Two identical contacts meet face to face inside a vacuum switch; design one. Take its meeting face as the datum.

A copper stem, 17.9 in diameter, carries it and ends 5 behind the face. The whole bottle is joined in a vacuum furnace at brazing heat. Round the contacts stands a metal shield with a bore of 46, which must stay well clear of them.

One contact moves 9 away from the other in normal opening. Shut, they are pressed together with 345 N. They carry 13.9 A and interrupt it into a capacitor, so they close onto sharp inrush currents and must stand off high voltage directly after opening. Now and then they may close on a 10 kA fault. They must not weld, and can never be serviced. 1200 a year.

Plain copper would carry the current but weld under inrush. Tungsten-copper resists both welding and arc wear, and still conducts. Closing on 10 kA remains to be tested. It is pressed and sintered as a simple slug, infiltrated with copper, then turned, so the press tool stays a plain cylinder.

The tip is 32 in diameter, which leaves 7 mm to the shield all round. The face is flat for contact over its middle 26. Its rim has a 3 mm radius, because after opening the full voltage stands across only 9 mm and a sharp edge there would start a breakdown. The back edge has 2 mm for the same reason toward the shield.

Behind the face a recess, 18.1 wide and 3 deep, takes the stem. It centres the parts in the furnace without a jig and leaves 0.1 all round when cold. The braze needs that much: at 800 °C the copper stem has grown by 0.27 and the tungsten-copper recess by only about 0.14, which would use up the 0.1 of play in a recess of 18. At 18.1, some 0.03 all round is left at brazing heat. Five millimetres of contact metal remain in front of the stem to wear.

The model, in OpenSCAD:

```openscad
// Contact tip.

$fn = 96;

CONTACT_D = 32;
CONTACT_T = 5;
RECESS_D = 18.1;  // at brazing heat the copper stem of 17.9 grows 0.13 more than this

// Points of a quarter arc about (x, y), counterclockwise from angle start.
function quarter(x, y, r, start) =
    [for (i = [0 : $fn / 4]) let (a = start + i * 360 / $fn) [x + r * cos(a), y + r * sin(a)]];

// Its face is at z = 0, and its stem sits in the recess behind.
module contact_tip() {
    rotate_extrude()
        polygon(concat(
            [[0, 0]],
            quarter(CONTACT_D / 2 - 3, 3, 3, -90),
            quarter(CONTACT_D / 2 - 2, CONTACT_T + 3 - 2, 2, 0),
            [[RECESS_D / 2, CONTACT_T + 3], [RECESS_D / 2, CONTACT_T], [0, CONTACT_T]]
        ));
}

contact_tip();
```
